Six of these a year connect a walking robot's feet to its ankle drives. The same piece serves left and right.

Work from the ankle axis at the drive's output face, outward positive. The output is 54 mm across, with a 20 mm centring bore 2.5 mm deep and six M4 threads on a 40 mm circle. The foot's frame presents a flat upright face at -4.5 mm, with two M5 threads 57 mm below the axis, 24 mm ahead and behind. The drive's surround is 50 mm in radius and fills the space inboard of the output face. Above the axis, the shin leaves a radius of 45 mm outside that face.

The foot swings 50° each way. The drive's peak is 34 N m, the same as 309 N upward on the toe tip, 110 mm ahead. Steps also push the foot sideways, and play here would spoil balance.

Stiffness in little thickness points to metal, and the step between the two mounting faces rules out plain sheet. I mill it from 6061-T6, from both sides.

A 54 mm boss and a 19.9 mm pilot meet the output. Around the boss the plate starts 1 mm off the drive and ends at 8 mm, so it is 7 mm thick. The six M4 heads sink flush into 4 mm counterbores.

From 52 mm below the axis, 2 mm clear of the drive's surround, a land runs inboard to -4.5 mm and meets the foot. It is 12.5 mm thick and 62 mm long, for two M5 bolts 48 mm apart.

The neck between disc and land is 42 mm wide. At the drive's peak it bends in its own plane with 34 N m, which gives 34 000/(7 × 42²/6) = 17 MPa. The disc's 40 mm radius passes inside the shin's 45 mm.

CAD program (build123d, mm):

```python
"""Ankle plate. Lies flat: z runs from the drive's output face outward, y up."""

import math
from build123d import *

FOOT_IN = 12
THREAD = {2.5: (2.9, 5.2, 4.5, 2), 3: (3.4, 6.4, 5.5, 2.5), 4: (4.5, 7.8, 7, 3), 5: (5.5, 9.5, 8.5, 4)}
FLANGE_D, FLANGE_CIRCLE, PILOT_D, PILOT_L = 54, 40, 20, 2
LINK_GAP = 1  # between a link and the next one, along their drive
RING_R = 50
PLATE_R = 40
ANKLE_PLATE = 8
FOOT_BOLTS = [(-24, -57), (24, -57)]
TRUSS_W = 15
ADD = Mode.ADD
CUT = Mode.SUBTRACT


def across(axis, at):
    """The sketch plane square to an axis: (y, z) for "x", (x, z) for "y", (x, y) for "z"; or a given plane, offset."""
    if isinstance(axis, Plane):
        return axis.offset(at)
    return {"x": Plane.YZ.offset(at), "y": Plane.XZ.offset(-at), "z": Plane.XY.offset(at)}[axis]


def pull(sketch, axis, length, mode):
    extrude(sketch, length, dir=(0, 1, 0) if axis == "y" else across(axis, 0).z_dir, mode=mode)


def prism(axis, points, start, end, mode=ADD, radius=0):
    """A polygon with rounded corners, extruded along an axis."""
    with BuildSketch(across(axis, start)) as outline:
        Polygon(*points)
        if radius:
            fillet(outline.vertices(), radius)
    pull(outline.sketch, axis, end - start, mode)


def discs(axis, centres, diameter, start, end, mode=ADD):
    with BuildSketch(across(axis, start)) as outline:
        with Locations(*centres):
            Circle(diameter / 2)
    pull(outline.sketch, axis, end - start, mode)


def oblong(u0, u1, v0, v1):
    return [(u0, v0), (u1, v0), (u1, v1), (u0, v1)]


def block(x0, x1, y0, y1, z0, z1, mode=ADD):
    prism("z", oblong(x0, x1, y0, y1), z0, z1, mode)


def turned(profile, places=(Plane.XY,), mode=ADD):
    """A profile of (radius, height), revolved about the normal of each place."""
    with BuildSketch(Plane.XZ) as outline:
        Polygon(*profile)
    solid = revolve(outline.sketch, Axis.Z, mode=Mode.PRIVATE)
    add([place.location * solid for place in places], mode=mode)


def screw_holes(seats, size, grip, sunk=0):
    """Clearance holes under screw heads, with a counterbore above them."""
    hole, bore = THREAD[size][0] / 2, THREAD[size][1] / 2
    head = [(hole, 0), (bore, 0), (bore, sunk), (0, sunk)] if sunk else [(hole, 0.1), (0, 0.1)]
    turned([(0, -grip - 0.1), (hole, -grip - 0.1), *head], seats, CUT)


def seat(at, out, along=None):
    return Plane(at, x_dir=along, z_dir=out)


def within(frame, seats):
    return [Plane(frame.location * s.location) for s in seats]


def ring_of(diameter, angles):
    return [(diameter / 2 * math.cos(math.radians(a)), diameter / 2 * math.sin(math.radians(a))) for a in angles]


SIX = range(0, 360, 60)


def flange_seats(drive, grip):
    return within(drive, [seat((x, y, grip), (0, 0, 1)) for x, y in ring_of(FLANGE_CIRCLE, SIX)])


land = FOOT_IN - TRUSS_W / 2
with BuildPart() as part:
    with BuildSketch(Plane.XY.offset(-land)) as outline:
        Circle(PLATE_R)
        Polygon((-21, -20), (-21, -47), (-31, -50), (-31, -63), (31, -63), (31, -50), (21, -47), (21, -20))
        fillet([v for v in outline.vertices() if abs(v.X) < 22 and v.Y < 0], 6)
        fillet([v for v in outline.vertices() if abs(v.X) > 30 and v.Y < -40], 3)
    extrude(amount=land + ANKLE_PLATE)
    block(-40, 40, -RING_R - 2, 40, -land, LINK_GAP, CUT)
    discs("z", [(0, 0)], FLANGE_D, 0, LINK_GAP)
    discs("z", [(0, 0)], PILOT_D - 0.1, -PILOT_L, 0)
    chamfer(part.edges().filter_by_position(Axis.Z, -PILOT_L, -PILOT_L), 0.4)
    screw_holes(flange_seats(Plane.XY, 4), 4, 4, ANKLE_PLATE)
    discs("z", FOOT_BOLTS, THREAD[5][0], -land, ANKLE_PLATE, CUT)

result = part.part
```
